- Outer cover of an exoskeleton's right hip drive.
- Datum: hip axis; x up the neck, y rearward, z outward, in mm.
- The inner cover meets it at z = -2, on a teardrop rim: radius 46 about the axis, radius 18 about x = 134. A lip 1.3 high stands 1.15 inside that edge, except from x = 78 to x = 138.
- Fixed motor housing: 80 across up to z = 15, then 73 across up to a flat roof at z = 27.2. On it sits a 62 mm circuit board with a tab 40 wide towards +x, as far as x = 53; its parts reach z = 34.5, and the plugs under the tab's end reach x = 64.
- Three 2.9 mm tapping screws come out of a plate at z = 2: (78, ±15) and (134, 0).
- An arm clamp starts at (99.4, 19), runs at 53° from x towards y, 39 wide narrowing to 30, up to z = 18. The plate under it also leaves the cover there.
- A 100 N push on the outer face must not reach the board.
- Drizzle, knocks. 500 a year.

A push on the face has to go somewhere other than the board. Six ribs inside the dome stand on the rim of the motor housing's roof, from radius 32.5 outward, just beyond the board and clear of its tab. Their toes reach 3 mm down outside the housing's wall with 0.2 mm of play, and so centre the dome.

The ribs don't stop the face from bowing between them, though. For 100 N at the middle of a 1.6 mm disc of radius 32.5, with E = 2300 MPa, the plate formulas give 2.3 mm if its edge is held rigid and 5.6 mm if the edge can turn; the skin's own tension takes off some of that. The board's parts lie only 2.4 mm below the face, so through a 1.6 mm skin the push could reach them. The crown is therefore 2.5 mm thick along z, which cuts the bow to between 0.6 and 1.5 mm. Over the tab, ribs and posts leave a disc of radius 36 free, which reaches onto the neck, so the neck's crown is as thick; there the bow is at most 1.8 mm, and 0.6 mm of room is left. The flat face runs on past the tab's end at x = 53, because a skin that sloped sooner would leave the tab's parts little more than 1 mm.

I mould it in PC-ABS, which is tough enough for knocks, with 1.6 mm side walls that thicken towards the crown. The ribs are 0.9 mm thick at their feet and only 1.1 mm at the skin, to limit sink marks outside. Everything is drafted along z but the rebate's wall, which is only 1.5 mm high, so a plain two-plate mould will do. The face is flat at z = 39.4, and the neck falls away to 18 mm deep at its tip.

Three cored posts stand on the plate and take the tapping screws. The notch for the plate's edge reaches only 10 mm behind the clamp, and so clears the post at (78, 15) by 3 mm. At 20 mm it would trim that post 0.3 mm short of the plate, and the screw would bend the cover. A rebate inside the rim receives the other cover's lip, and an open notch leaves 0.4 to 0.7 mm round the clamp. Drizzle that runs down the arm could get in there, and nothing else in the cover would keep it off the board. It could also creep along the arm's rounded corners, right through the clamp, and under the clamp's legs, which stand 0.2 mm off the plate. So once the cover is on, I have a bead of neutral-cure silicone laid in the gap round the clamp and the plate, along the slit under the clamp's legs, and all round the arm where it enters the clamp. Whoever takes the cover off must cut the bead, and lay a new one afterwards.

CAD program (build123d, mm):

```python
"""Outer shell right."""

import math
from functools import cache
from build123d import *

RIGHT, LEFT = SIDES = (-1, 1)
FRAME_TILT, POD_LEAN = 25, 12
FRAME_UP = 68
LEAD = 0.3
WALL = 1.6
DRAFT = 1
HOUSING_D = 73
ROOF_Z = 27.2
POD_ROWS = [(0, 46, 41.4, 1), (6, 45.6, 41.4, 1), (13, 44.5, 41.4, 1), (23, 42.5, 41.4, 1), (38, 39, 41.4, 1), (57, 35, 40, 0.98),
            (76, 31.5, 32.5, 0.85), (95, 27.5, 25, 0.8), (112, 23, 19.5, 0.75), (124, 19.5, 17, 0.7), (134, 18, 16, 0.7)]
POD_SEAM = -2
POD_FACE = 39.4
CROWN_T = 2.5  # along z; it keeps a push on the face off the circuit board
GUARD_T = 2
LIP_H = 1.3
SHELL_SCREWS = [(78, 15), (78, -15), (134, 0)]
BOSS_D = 6
BOSS_PILOT = 2.3
DOME_RIBS, DOME_RIB_T, DOME_SEAT, DOME_TOE, DOME_PLAY = (55, 105, 155, -155, -105, -55), 0.9, 4, 3, 0.2
PLATE_T = 4
CLAMP_BACK = 75
CLAMP_L = 34
CLAMP_WIDE = 39
CLAMP_NARROW = 30
CLAMP_WAIST = 25
CLAMP_BLEND = 60


def drafted(depth):
    return depth * math.tan(math.radians(DRAFT))


def level(z):
    return Plane.XY.offset(z)


def across(x):
    """The plane at x on which sketches are drawn in y and z."""
    return Plane.YZ.offset(x)


def rounded(corners):
    """A polygon whose corners (x, y, radius) are rounded."""
    with BuildSketch() as shape:
        with BuildLine():
            Polyline([c[:2] for c in corners], close=True)
        make_face()
        for x, y, radius in corners:
            if radius:
                fillet(shape.vertices().sort_by_distance((x, y, 0))[0], radius)
    return shape.sketch


def post(places, d, tip, root, mode=Mode.ADD, plane=Plane.XY):
    """Drafted bosses or wells, d across at the tip."""
    with Locations([plane.location * Pos(x, y, tip) * Rot(0 if root > tip else 180, 0, 0) for x, y in places]):
        Cone(d / 2, d / 2 + drafted(abs(root - tip)), abs(root - tip), align=(Align.CENTER, Align.CENTER, Align.MIN), mode=mode)


def pilot(places, d, mouth, end, plane=Plane.XY):
    """Cored holes for tapping screws, d across a little way in, with half the usual draft."""
    with Locations([plane.location * Pos(x, y, mouth) for x, y in places]):
        Cone(d / 2 + 0.03, d / 2 + 0.03 - 0.55 * drafted(end - mouth), end - mouth, align=(Align.CENTER, Align.CENTER, Align.MIN), mode=Mode.SUBTRACT)


ARM_ANGLE = 90 - FRAME_TILT - POD_LEAN


def clamp_place(side=RIGHT):
    return Rot(0, 0, -side * ARM_ANGLE) * Pos(CLAMP_BACK, side * FRAME_UP)


def clamp_outline(more=0.0):
    half = [(-more, CLAMP_WIDE / 2 + more, 4 + more), (CLAMP_WAIST, CLAMP_NARROW / 2 + more, CLAMP_BLEND - more), (CLAMP_L + more, CLAMP_NARROW / 2 + more, 1 + more)]
    return rounded([(x, -y, r) for x, y, r in half] + half[::-1])


def pod_section(row, inset, halves=(1, -1)):
    x, half, crown, full = row
    base, half, crown = POD_SEAM - 1 - inset / 2, half - inset, crown - inset * CROWN_T / WALL
    rise = full * (crown - base)
    with BuildSketch(across(x)) as section:
        with BuildLine():
            for way in halves:
                Bezier((way * half, base), (way * (half - drafted(rise)), base + rise), (way * full * (half - 1), crown), (0, crown))
            Polyline((half, base), *([(-half, base)] if len(halves) == 2 else [(0, base), (0, crown)]))
        make_face()
    return section.sketch


@cache
def pod_body(inset):
    """The teardrop, so far inside its skin, and deeper under its thick crown: a loft between two round ends, with a flat face over the motor and the board's tab."""
    with BuildPart() as body:
        loft([pod_section(row, inset) for row in POD_ROWS])
        for row, way in ((POD_ROWS[0], 1), (POD_ROWS[-1], -1)):
            revolve(pod_section(row, inset, (1,)), Axis((row[0], 0, 0), (0, 0, way)), 180)
        split(bisect_by=level(POD_FACE - inset * CROWN_T / WALL), keep=Keep.BOTTOM)
    return body.part


def pod_outline(inset, z):
    (start, big, *_), (end, small, *_) = POD_ROWS[0], POD_ROWS[-1]
    with BuildSketch(level(z)) as outline:
        with BuildLine():
            CenterArc((start, 0), big - inset, 90, 180)
            CenterArc((end, 0), small - inset, -90, 180)
            for way in (1, -1):
                Spline([(x, way * (half - inset)) for x, half, *_ in POD_ROWS], tangents=[(1, 0), (1, 0)])
        make_face()
    return outline.sketch


def clamp_notch():
    """Its gap round the clamp is filled with silicone once the cover is on."""
    with BuildPart() as notch:
        loft([level(z) * clamp_place() * clamp_outline(0.3 + drafted(z - POD_SEAM)) for z in (POD_SEAM - 3, POD_FACE + 3)], ruled=True)
    return notch.part


def ear_notch():
    """Where the plate under the arm clamp crosses the seam; it stops short of the screw post behind the clamp."""
    with BuildPart() as notch:
        with BuildSketch(Plane(clamp_place() * Pos(0, 0, POD_SEAM))), Locations((-2, 9)):
            Rectangle(16, 25)
        extrude(amount=PLATE_T + 0.3, taper=2 * DRAFT)
    return notch.part


def dome_rib():
    """It stands on the rim of the motor housing's roof, and its toe centres the dome on the housing's wall"""
    rim, foot, wall = HOUSING_D / 2, ROOF_Z - DOME_TOE, POD_ROWS[0][1]
    with BuildPart() as rib:
        with BuildSketch(level(foot)), Locations((rim, 0)):
            Rectangle(rim, DOME_RIB_T)
        extrude(amount=POD_FACE - foot, taper=-0.55 * DRAFT)
        with BuildSketch(Plane.XZ):
            Polygon((rim - DOME_SEAT, ROOF_Z), (rim + DOME_PLAY, ROOF_Z), (rim + DOME_PLAY + LEAD, foot), (wall, foot), (wall, POD_FACE),
                    (rim - DOME_SEAT - drafted(POD_FACE - ROOF_Z), POD_FACE), align=None)
        extrude(amount=WALL, both=True, mode=Mode.INTERSECT)
    return rib.part


@cache
def make_outer_shell_right():
    with BuildPart() as bosses:
        post(SHELL_SCREWS, BOSS_D - 0.4, PLATE_T / 2, POD_FACE)
        pilot(SHELL_SCREWS, BOSS_PILOT, PLATE_T / 2, POD_FACE)
        with Locations([Rot(0, 0, angle) for angle in DOME_RIBS]):
            add(dome_rib())
    with BuildPart() as room:
        add(pod_body(WALL))
        add(bosses.part, mode=Mode.SUBTRACT)
    with BuildPart() as shell:
        add(pod_body(0))
        split(bisect_by=level(POD_SEAM))
        add(room.part, mode=Mode.SUBTRACT)
        extrude(pod_outline(GUARD_T / 2, POD_SEAM - 1), LIP_H + 1.2, dir=(0, 0, 1), mode=Mode.SUBTRACT)  # rebate for the inner shell's lip
        add([clamp_notch(), ear_notch()], mode=Mode.SUBTRACT)
    return shell.part


result = make_outer_shell_right()
```
